Design the front half of a robot's head and shoulders. It closes the arch's top and carries the face. 200 a year.

Datum: the arch's mid-plane, where the rear half meets it, and the eyes' centre line.
- A sheet frame has its front face 48 mm ahead, with M4 screws from behind at ±75 mm, 49 above and 41 below.
- A circuit board lies 49 mm ahead, with screws at ±30, ±18 mm.
- A dark window, 2 mm thick, 204 mm wide at the bottom and 261 at the top, covers the face from 52 mm below to 62 above; in openings through it sit two 33 mm round lenses at ±56 mm and a 36 × 8 mm mouth, 7 below, all 2 mm thick and lit from behind.
- A 19 mm push button sits 104 to the left, seen from the front, and 32 above.
- The uprights end 38 below, 240 to 280 mm off centre and 106 mm deep. A crown cap's edge arches over the top, 84 above at the middle, at a radius of 1700 mm. Past 90 mm corners its sides lean outward by 3° on their way down to the uprights' ends, where they stand 269.5 mm off centre.

Stay within 70 mm of the mid-plane. Pushes of 20 N; disinfectant wipes.

The face needs bosses, ledges, a recess and close edges in one skin. Injection moulding gives them all; a formed sheet would need every boss bonded on, so the mould is worth its cost even at 200 a year. ABS stands the wipes and takes melted-in inserts.

The wall is 3 mm; behind the window the recess leaves 2 mm, and under the shoulders the wall tapers to about 2.3 mm at the seam. The face stands 61 mm ahead of the mid-plane, proud of the shoulders, and blends into them. The shell's upper outline follows the crown cap's edge with a narrow seam.

The window lies in a recess 1 mm deep with 0.4 mm of play. Openings 1.5 mm smaller all round than the lenses leave ledges to bond them on. A 19.2 mm hole takes the button.

Four 9 mm bosses end on the frame's plane and hold M4 inserts, so no screw shows in front. Four 6 mm bosses take the board's tapping screws. The sides are drafted to leave the mould. Sink marks opposite the bosses remain a risk; the window covers all eight places.

CAD program (FreeCAD, mm):

```python
"""Front shell. y = 0 is the arch's mid-plane, and the face looks toward -y; z counts from the floor, with the eyes' centre line at 1173."""

import math
import FreeCAD as App
import Part
from FreeCAD import Vector

SKIRT_RIM = 104
LEAN = 1
ARCH_HALF = 298  # half the arch's width at the height SKIRT_RIM above the floor
UPRIGHT_D = 106
UPRIGHT_W = 40
UPRIGHT_ROUND = 24
LIP = 10.5
SHUT_OFF = 3  # degrees: the lean of the crown cap's edge at the sides, and of the inside under the shoulders
CROWN_FOOT = 1135
CROWN_LIP = (1257, 1700, 90, SHUT_OFF)
OPENING_TOP, OPENING_CORNER = 1202, 62
HEAD_FACE, HEAD_BLEND, SHELL_WALL = 61, 14, 3
HEAD_OUTLINE = [(114, 1110), (164, 1260)]
WINDOW_OUTLINE, WINDOW_TOP, WINDOW_SINK = [(102, 1121), (133, 1240)], 1235, 1
EYE_X, EYE_Z, EYE_D = 56, 1173, 33
MOUTH_Z, MOUTH = 1166, (36, 8)
POWER_AT = (-104, 1205)


def tan(degrees):
    return math.tan(math.radians(degrees))


def four(x, y, about=(0, 0)):
    return [(about[0] + i * x, about[1] + j * y) for j in (-1, 1) for i in (-1, 1)]


def pair(x, y):
    return [(-x, y), (x, y)]


def arch_x(z):
    """The arch's outer face at this height."""
    return ARCH_HALF - (z - SKIRT_RIM) * tan(LEAN)


EYE_BOARD_Y = 49
EYE_BOARD_HOLES = four(30, 18)
BUTTON_D = 19
HEAD_FRAME_HALF = 48
FRONT_SHELL_SCREWS = pair(75, 1222) + pair(75, 1132)
EYE_BOARD_SCREWS = [(x, EYE_Z + z) for x, z in EYE_BOARD_HOLES]
FRONT = Vector(0, -1, 0)
BACK = Vector(0, 1, 0)


def flip(v):
    return Vector(-v.x, v.y, v.z)


def rounded(corners):
    """The corners of a counter-clockwise polygon from (x, z, corner radius).

    Each becomes (centre, outward normal before, outward normal after, radius), with a negative radius where the polygon is concave.
    """
    points = [Vector(x, 0, z) for x, z, radius in corners]
    normals = []
    for i, point in enumerate(points):
        side = point - points[i - 1]
        normals.append(Vector(side.z, 0, -side.x).normalize())
    arcs = []
    for i, point in enumerate(points):
        n1, n2 = normals[i], normals[(i + 1) % len(points)]
        convex = n1.x * n2.z - n1.z * n2.x > 0
        radius = corners[i][2] if convex else -corners[i][2]
        arcs.append((point - (n1 + n2) * (radius / (1 + n1.dot(n2))), n1, n2, radius))
    return arcs


def symmetric(half):
    return half + [(-x, *rest) for x, *rest in half[::-1]]


def outline(corners, y, inset=0):
    """The closed wire at y around these corners, moved inward by inset."""
    runs = []
    for centre, n1, n2, radius in corners:
        if radius:
            run = [centre + n * (radius - inset) for n in (n1, (n1 + n2).normalize(), n2)]
        else:
            run = [centre - (n1 + n2) * (inset / (1 + n1.dot(n2)))]
        runs.append([p + Vector(0, y, 0) for p in run])
    edges = []
    for i, run in enumerate(runs):
        last = runs[i - 1][-1]
        if (run[0] - last).Length > 1e-6:
            edges.append(Part.LineSegment(last, run[0]).toShape())
        if len(run) == 3:
            edges.append(Part.Arc(*run).toShape())
    return Part.Wire(edges)


def prism(corners, length, inset=0, draft=0):
    """A drafted solid from y = 0 toward the front."""
    back = outline(corners, 0, inset)
    front = outline(corners, -length, inset + length * tan(draft))
    return Part.makeLoft([back, front], True, True)


def face_outline(half, top, bow, upper, lower):
    """A shape with leaning sides under a bowed top."""
    right, right_top, left_top, left = rounded(symmetric([(*half[0], lower), (*half[1], 0)]))
    normal = right[2]
    along = Vector(-normal.z, 0, normal.x)
    middle = Vector(0, 0, top - bow)
    # the upper corner's centre: upper inside the side, and upper inside the bow
    start = right_top[0] - normal * upper - middle
    s = start.dot(along)
    start = start + along * (math.sqrt(s ** 2 - start.dot(start) + (bow - upper) ** 2) - s)
    centre = middle + start
    out = Vector(start).normalize()
    return [
        right,
        (centre, normal, out, upper),
        (middle, out, flip(out), bow),
        (flip(centre), flip(out), flip(normal), upper),
        left,
    ]


def window_outline():
    return face_outline(WINDOW_OUTLINE, WINDOW_TOP, CROWN_LIP[1], 6, 20)


def shell_body(wall=0):
    """The front half of shoulders and head as a solid, this far inside its outer face."""
    (x0, z0), (x1, z1) = HEAD_OUTLINE
    temple = [(x0 - 1 + (z - z0) * (x1 - x0) / (z1 - z0), z, r) for z, r in ((OPENING_TOP, HEAD_BLEND), (CROWN_FOOT, 32))]  # just inside the head, into which the shoulder blends
    opening = rounded(symmetric([(arch_x(1000) - UPRIGHT_W, 1000, 0), (arch_x(OPENING_TOP) - UPRIGHT_W, OPENING_TOP, OPENING_CORNER), *temple]))
    head = face_outline(HEAD_OUTLINE, CROWN_LIP[0] - 2.5, CROWN_LIP[1], 12, 28)
    depth = UPRIGHT_D / 2 - wall
    rim, draft = 0.75 * wall, SHUT_OFF if wall else 1  # the shoulder's wall tapers toward the seam

    chin = prism(head, HEAD_FACE - wall, wall, 1)
    front = [e for e in chin.Edges if e.CenterOfMass.y < wall - HEAD_FACE + 0.01]
    chin = chin.makeFillet(7 - wall, front)

    body = Part.makeBox(640, depth, 200, Vector(-320, -depth, 1100))
    body = body.cut(prism(opening, depth, -rim, -draft))
    front = [
        e for e in body.Edges
        if e.CenterOfMass.y < -depth + 0.01 and abs(e.CenterOfMass.x) < 260 and 1101 < e.CenterOfMass.z < 1299
    ]
    body = body.makeFillet(UPRIGHT_ROUND - wall, front)
    return body.fuse(chin).removeSplitter()


def shell_room():
    """The room of a head shell: under the cap's edge and above the uprights."""
    apex, bow, corner, lean = CROWN_LIP
    gap = 0.6
    half = [(arch_x(CROWN_FOOT) - LIP - (z - CROWN_FOOT) * tan(lean), z) for z in (CROWN_FOOT - 0.1 + gap, 1400)]
    room = prism(face_outline(half, apex, bow, corner, 0), 70, -gap, 1)
    below = Part.makeBox(400, 70, 50, Vector(-200, -70, 1100))  # for the chin, between the uprights
    return room.fuse(below).removeSplitter()


def head_shell():
    return shell_body().cut(shell_body(SHELL_WALL)).common(shell_room()).removeSplitter()


def face_lights(y, grow=0):
    """The faces of eyes and mouth at y."""
    wires = [Part.Wire(Part.Circle(Vector(x, y, EYE_Z), FRONT, EYE_D / 2 + grow).toShape()) for x in (-EYE_X, EYE_X)]
    r = MOUTH[1] / 2 + grow
    end = MOUTH[0] / 2 + grow
    x = end - r
    low, high = MOUTH_Z - r, MOUTH_Z + r
    wires.append(Part.Wire([
        Part.LineSegment(Vector(-x, y, low), Vector(x, y, low)).toShape(),
        Part.Arc(Vector(x, y, low), Vector(end, y, MOUTH_Z), Vector(x, y, high)).toShape(),
        Part.LineSegment(Vector(x, y, high), Vector(-x, y, high)).toShape(),
        Part.Arc(Vector(-x, y, high), Vector(-end, y, MOUTH_Z), Vector(-x, y, low)).toShape(),
    ]))
    return [Part.Face(w) for w in wires]


inside = HEAD_FACE - SHELL_WALL
shell = head_shell()
window = Part.Face(outline(window_outline(), WINDOW_SINK - HEAD_FACE, -0.4))
shell = shell.cut(window.extrude(FRONT * 2))
for light in face_lights(-inside, -1.5):
    shell = shell.cut(light.extrude(FRONT * SHELL_WALL))
shell = shell.cut(Part.makeCylinder((BUTTON_D + 0.2) / 2, SHELL_WALL, Vector(POWER_AT[0], -HEAD_FACE, POWER_AT[1]), BACK))

# drafted bosses that grow wider toward the face, with their screw holes
for y, points, d, hole in ((HEAD_FRAME_HALF, FRONT_SHELL_SCREWS, 9, 5), (EYE_BOARD_Y, EYE_BOARD_SCREWS, 6, 2.3)):
    height = inside - y + 0.5
    for x, z in points:
        seat = Vector(x, -y, z)
        shell = shell.fuse(Part.makeCone(d / 2, d / 2 + height * tan(1), height, seat, FRONT))
        shell = shell.cut(Part.makeCylinder(hole / 2, inside - y, seat, FRONT))

result = shell.removeSplitter()
Part.show(result)
```
